Each drive caddy carries a serial number on the outside of its right rail, readable when the caddy is out of its bay. Design the piece that bears it.

The rail is nickel-plated metal and has a flat-bottomed recess, 26.5 mm long and 8.2 mm high, 1 mm deep, with 0.6 mm corner radii. The bay's wall slides past 0.2 mm from the rail's face, so nothing may stand out of the recess or lift at an edge. It is applied by hand at the end of assembly and stays on through 500 swaps in dry indoor air. The yearly quantity is 100,000.

A serial number needs only a printable surface, so this is self-adhesive white PET film, 0.1 mm thick, cut on a steel-rule die. PET resists tearing and handling better than paper.

At 24.5 × 7 mm it leaves 1 mm at each end of the recess and 0.6 mm above and below, enough to place it by hand without climbing the sides. The corners have a 0.5 mm radius, because square ones lift first. Its face lies 0.9 mm below the rail's, clear of the bay's wall.

The model, in OpenSCAD:

```openscad
// Label.

$fn = 96;

label_size = [24.5, 7];
label_t = 0.1;
corner_r = 0.5;

module label() {
    rotate([90, 0, 0])
        linear_extrude(height = label_t)
            offset(r = corner_r)
                offset(delta = -corner_r)
                    square(label_size, center = true);
}

label();
```
